- Closes the end of a channel-shaped beam and holds the near bearing of its lead screw.
- Datum: lead screw height at the block's inner face; y inward, z up. The beam ends at y −14.
- Channel: x −13 to 15, roof underside at z 14, open below; the beam's lower edge is at z −7. Screw holes for M4: roof at x −7.5 and 11, y −10.5; side wall (x −13) at y −3.5, z 7.
- Screw axis: x 6.5, z 0. Bearing 4 × 13 × 5, with its inner face at y 0.
- End play must be adjustable to nothing from outside. A loose cup, 12.9 × 2, is available to press on the outer ring only.
- Thrust up to 250 N. The inner face also stops the sliding rail block.
- An air cylinder swings past underneath: for x below 0 stay above z −7.5, from there to x 4 above −8.1, elsewhere above −9.
- Two a year.

The bearing must sit true to the channel, so the block is a 14 mm thick tongue of 6061 with outline and seat milled in one set-up. Roof and side screws draw it against the channel's roof and rail wall. Those two faces locate it, and 0.1 mm stays free on the third side.

The seat is 13.01 mm across, so the bearing's outer ring can slide. It is 7.5 mm deep: 5 for the bearing, 2 for the cup and 0.5 to move in. An M5 thread through the remaining 6.5 mm takes a screw that pushes on the cup until the end play is gone.

Round the seat the wall is 1.9 mm, and this boss hangs to z −8.4. It blends back to z −7 at x 0.3, so up to there the block stays flush with the beam. The cylinder reaches a little further, but as far as x 4 the boss hangs no lower than z −8.02 (√(8.4² − 2.5²) = 8.02), above the limit of −8.1.

The model, in build123d:

```python
"""End block."""

import math
from typing import NamedTuple
from build123d import *

WAYS = {"+X": (1, 0, 0), "-X": (-1, 0, 0), "+Y": (0, 1, 0), "-Y": (0, -1, 0), "+Z": (0, 0, 1), "-Z": (0, 0, -1)}
DRILL_POINT = 140
LEAD_IN = 0.3


class Thread(NamedTuple):
    d: float
    pitch: float
    core: float  # tap drill


M3 = Thread(3, 0.5, 2.5)
M4 = Thread(4, 0.7, 3.3)
M5 = Thread(5, 0.8, 4.2)


class Holes(NamedTuple):
    """Like holes, drilled from one side of a piece."""
    name: str
    face: str
    at: list  # their mouths
    size: object  # a diameter or a Thread
    depth: float  # at the full diameter
    tapped: float = 0  # depth of a thread that ends before the hole does
    through: bool = False
    reamed: bool = False
    sink: float = 0  # 90 degree countersink, across
    seat: tuple = ()  # counterbore: across, deep


CROSS_STROKE = 152
SCREW_X = 6.5
BEAM_Y, BEAM_Z, CHANNEL_X, CHANNEL_TOP = (14, 240), (-7, 17), (-13, 15), 14
RAIL12 = dict(width=12, height=8, pitch=25, end=15, hole=M4, seat=(), block=(45.4, 27, 13), under=3, holes=(20, 20), screw=M3, deep=3.5)  # size 12 profile rail
ROOM_Y = (28, 28 + CROSS_STROKE + RAIL12["block"][0])  # free length from this block's inner face to the beam's far end piece; the beam's y values are 28 more than the block's
ROOF_SCREW_X = (-7.5, 11)
NEAR_SCREW_Y = 17.5
NEAR_SIDE_SCREWS = [(24.5, 7)]
TONGUE_X = (CHANNEL_X[0], CHANNEL_X[1] - 0.1)
BEARING_D = 13
BEARING_W = 5
THRUST_CUP = (BEARING_D - 0.1, 2)
THRUST_ROOM = 0.5
SLIDING_SEAT = (BEARING_D + 0.01, BEARING_W + THRUST_CUP[1] + THRUST_ROOM)


def tongue_holes(x0, y0, roof_x, roof_y, side):
    """What fastens a tongue in the beam, for a piece whose origin lies at x0, y0."""
    return [Holes("Roof screws", "+Z", [(x - x0, roof_y - y0, CHANNEL_TOP) for x in roof_x], M4, 12, tapped=10.5),
            Holes("Side screws", "-X", [(TONGUE_X[0] - x0, y - y0, z) for y, z in side], M4, 12.5, tapped=11)]


END_BLOCK_L, END_BOSS_R, END_BOSS_FILLET = ROOM_Y[0] - BEAM_Y[0], TONGUE_X[1] - SCREW_X, 6  # it hangs below the beam only round its bearing, and so clears the air cylinder
END_BLOCK_HOLES = [Holes("Thrust screw", "-Y", [(SCREW_X, -END_BLOCK_L, 0)], M5, END_BLOCK_L - SLIDING_SEAT[1], through=True),
                   *tongue_holes(0, ROOM_Y[0], ROOF_SCREW_X, NEAR_SCREW_Y, NEAR_SIDE_SCREWS)]


def outline(points, plane=Plane.XY):
    """A closed sketch through points; a third number is the radius of the arc that arrives there (clockwise if positive)."""
    with BuildSketch(plane) as sketch:
        with BuildLine():
            for a, b in zip(points, points[1:] + points[:1]):
                RadiusArc(a[:2], b[:2], b[2]) if len(b) > 2 else Line(a[:2], b[:2])
        make_face()
    return sketch.sketch


def turn(points, bore=0.0, mode=Mode.ADD):
    """Revolves a run of (radius, z) about z, closed along the bore."""
    ends = [(bore / 2, p[1]) for p in (points[-1], points[0]) if p[0] != bore / 2]
    revolve(outline(points + ends, Plane.XZ), Axis.Z, mode=mode)


def on(point, face="+Z", x=None):
    """A place whose z stands out of a face."""
    return Plane(point, x_dir=WAYS.get(x, x), z_dir=WAYS[face]).location


def hole_shape(row):
    """One hole of a row, going down from z = 0."""
    thread = isinstance(row.size, Thread)
    r, core = (row.size.d / 2, row.size.core / 2) if thread else (row.size / 2, row.size / 2)
    if row.seat:
        points = [(row.seat[0] / 2, 0), (row.seat[0] / 2, -row.seat[1]), (r, -row.seat[1])]
    elif row.sink:
        points = [(row.sink / 2, 0), (r, r - row.sink / 2)]
    else:
        points = [(r + LEAD_IN, 0), (r, -LEAD_IN)] if row.reamed else [(r, 0)]
    points += [(r, -row.tapped), (core, -row.tapped), (core, -row.depth)] if row.tapped else [(r, -row.depth)]
    if not row.through:
        points.append((0, -row.depth - core / math.tan(math.radians(DRILL_POINT / 2))))
    with BuildPart() as hole:
        turn(points)
    return hole.part


def drill(rows):
    for row in rows:
        shape = hole_shape(row)
        with Locations(*[on(p, row.face) for p in row.at]):
            add(shape, mode=Mode.SUBTRACT)


with BuildPart() as block:
    reach = math.sqrt(END_BOSS_R ** 2 - BEAM_Z[0] ** 2)
    with BuildSketch(Plane.XZ) as section:
        add(outline([(TONGUE_X[0], BEAM_Z[0]), (TONGUE_X[0], CHANNEL_TOP), (TONGUE_X[1], CHANNEL_TOP), (TONGUE_X[1], 0), (SCREW_X - reach, BEAM_Z[0], END_BOSS_R)]))
        fillet(section.vertices().sort_by_distance((SCREW_X - reach, BEAM_Z[0], 0))[0], END_BOSS_FILLET)
    extrude(amount=END_BLOCK_L, dir=(0, -1, 0))
    drill([Holes("Bearing seat", "+Y", [(SCREW_X, 0, 0)], *SLIDING_SEAT, through=True, reamed=True), *END_BLOCK_HOLES])

result = block.part
```
